- Central case of a camera head: it turns on a post below and carries a camera pod on each side.
- Datum: the pan axis and the case's underside.
- Tilt axis: 62 mm up, square to the pan axis, running sideways.
- Bearing cups: one below, one on each side. Bodies are 40 mm across, flanges 56, with three M3 screws on a 47 mm circle. The side cups must share one line.
- Pods: inner faces 60 mm from the pan axis; the cups' 3 mm flanges lie between. From 16 mm above the tilt axis upward, each pod's sunshade stands 1.5 mm further in, and the shade's screw heads another 1.65 mm.
- Drives: worm sets on an upright plate, located from the floor and the left wall. They need a clear section of 97 × 102 mm and 112 mm of length. The section's corners are cut by 6 mm, and by 9 mm where floor and left wall meet.
- End stops: 4 mm pins, 45 mm from the pan axis and 31 mm from the tilt axis. They allow 174° of pan each way, and tilt from 10° down to 30° up. With the head straight and level, the post's pin stands at the rear right, and each pod's pin straight below the tilt axis.
- Loads: 1 kg on each side, 3 N m about either axis.
- IP55, outdoors.
- 2,400 made yearly.

The drives are fitted and serviced along one direction, so the case is a tube open at both ends. An extruded 6063 section, 110 × 115 mm with 5 mm walls, gives 100 × 105 mm inside; 116 mm of it is enough length. Filled corners carry M3 threads for the end covers, so no separate bosses are needed. They take 7.5 mm off each inside corner, which the drive plate's cut corners clear by 1 mm or more.

Three 40 mm bores take the bearing cups. Both side bores are cut from the same side, which keeps the tilt bearings in line. Each has a small chamfer to let the cup's seal enter.

The drive plate is held by two countersunk screws through the floor and one through the left wall. Those inner faces locate the worms, so the bores are placed from them too.

At 110 mm wide, the case leaves 5 mm beside each pod, 2 mm more than the cups' flanges. The sunshades take 1.5 mm of that, so they pass the flanges by only 0.5 mm, and a shade that bows inward by as much will rub. Their screw heads pass the case by 1.85 mm. Five tight holes hold the stop pins, one for pan and two on each side for tilt. A coating protects the outside. The twelve screw holes in floor and side walls open into the case, so for IP55 the cups' nine screws need a sealing patch on the thread, and the plate's three, which pass clearance holes, need sealant under their heads.

The part in FreeCAD (millimetres):

```python
"""Head housing. The z axis is the pan axis, and the underside lies at z = 830; the front is toward -x and the left toward -y."""

import FreeCAD as App
import Part
from FreeCAD import Vector
from math import cos, radians, sin

HOUSING = (116, 110, 115)
HOUSING_LOW = 830
HOUSING_WALL = 5
COVER_SCREWS = (98, 103)
HOUSING_Z = HOUSING_LOW + HOUSING[2] / 2
TILT_Z = 892
CUP_D = 40
CUP_PCD = 47
MOTOR_FACE_X = -28
TILT_RANGE = (-10, 30)
DOWEL_D = 4
PAN_STOP, TILT_STOP_R, TILT_STOP_PAST = 32, 31, 9  # the pins meet 1 to 2 degrees past each end of the ranges
MOTOR_PLATE_T = 6
MOTOR_PLATE_FOOT_Y = 26
MOTOR_PLATE_STAY_Z = 924
DOWEL_SEAT = DOWEL_D - 0.03
PITCH = {3: 0.5, 4: 0.7, 5: 0.8, 6: 1, 12: 1.5, 16: 1.5}
CLEAR = {3: 3.4, 4: 4.5, 5: 5.5, 6: 6.6}
X, Y, Z = Vector(1, 0, 0), Vector(0, 1, 0), Vector(0, 0, 1)
BOTH = (-1, 1)


def square(a, b):
    """The four corners of an a x b pattern."""
    return [(i * a / 2, k * b / 2) for i in BOTH for k in BOTH]


def circle_of(d, count, start=0):
    return [(d / 2 * cos(radians(start + k * 360 / count)), d / 2 * sin(radians(start + k * 360 / count))) for k in range(count)]


def bore(d, depth, point, way):
    """A round hole from point, going into the part along way."""
    return Part.makeCylinder(d / 2, depth, point, way)


def octagon(x, half_y, half_z, cut_y, cut_z):
    """A rectangle with cut corners."""
    a, b, u, v = half_y, half_z, cut_y, cut_z
    points = [(a - u, -b), (a, v - b), (a, b - v), (a - u, b),
              (u - a, b), (-a, b - v), (-a, v - b), (u - a, -b)]
    return Part.Face(Part.makePolygon([Vector(x, y, z) for y, z in [*points, points[0]]]))


def tap(size, depth, point, way):
    """A blind tapped hole."""
    return [bore(size, depth, point, way),
            bore(size - PITCH[size], depth + 2 * PITCH[size], point, way)]


def countersink(size, depth, point, way):
    """A hole for an ISO 10642 head."""
    head = 2.24 * size
    return [bore(CLEAR[size], depth, point, way),
            Part.makeCone(head / 2, CLEAR[size] / 2, (head - CLEAR[size]) / 2, point, way)]


CUP_SCREWS = circle_of(CUP_PCD, 3, 90)


def case(length, width, height, wall, screws):
    """An extruded case with filled corners for its cover screws."""
    block = Part.makeBox(length, width, height, Vector(-length / 2, -width / 2, -height / 2))
    block = block.makeFillet(8, [e for e in block.Edges if e.BoundBox.XLength > length / 2])
    corner = width - screws[0] - 2 * wall + 5.5
    inside = octagon(-length / 2, width / 2 - wall, height / 2 - wall, corner, corner)
    return block.cut(inside.extrude(X * length))


# centre, upward direction and direction into the wall
CUP_SEATS = [(Vector(0, 0, HOUSING_LOW), Y, Z),
             *[(Vector(0, side * HOUSING[1] / 2, TILT_Z), Z, Y * -side) for side in BOTH]]
TILT_STOP_TURNS = [radians(end + way * TILT_STOP_PAST) for end, way in zip(TILT_RANGE, BOTH)]
HOUSING_STOPS = [(Vector(-PAN_STOP, -PAN_STOP, HOUSING_LOW), Z),
                 *[(Vector(-TILT_STOP_R * sin(turn), side * HOUSING[1] / 2, TILT_Z - TILT_STOP_R * cos(turn)), Y * -side)
                   for side in BOTH for turn in TILT_STOP_TURNS]]
MOTOR_PLATE_X = MOTOR_FACE_X + MOTOR_PLATE_T / 2
MOTOR_PLATE_FEET = [(Vector(MOTOR_PLATE_X, side * MOTOR_PLATE_FOOT_Y, HOUSING_LOW), Z) for side in BOTH]
MOTOR_PLATE_STAY = (Vector(MOTOR_PLATE_X, -HOUSING[1] / 2, MOTOR_PLATE_STAY_Z), Y)

housing = case(*HOUSING, HOUSING_WALL, COVER_SCREWS).translated(Vector(0, 0, HOUSING_Z))

holes = []
for end in BOTH:
    for y, z in square(*COVER_SCREWS):
        holes += tap(3, 8, Vector(end * HOUSING[0] / 2, y, HOUSING_Z + z), X * -end)
for centre, up, way in CUP_SEATS:
    holes.append(bore(CUP_D, HOUSING_WALL, centre, way))
    holes.append(Part.makeCone((CUP_D + 1) / 2, CUP_D / 2, 0.5, centre, way))
    holes += [bore(3, HOUSING_WALL, centre + X * u + up * v, way) for u, v in CUP_SCREWS]
for point, way in (*MOTOR_PLATE_FEET, MOTOR_PLATE_STAY):
    holes += countersink(3, HOUSING_WALL, point, way)
for point, way in HOUSING_STOPS:
    holes.append(bore(DOWEL_SEAT, HOUSING_WALL, point, way))

result = housing.cut(holes).removeSplitter()
Part.show(result)
```
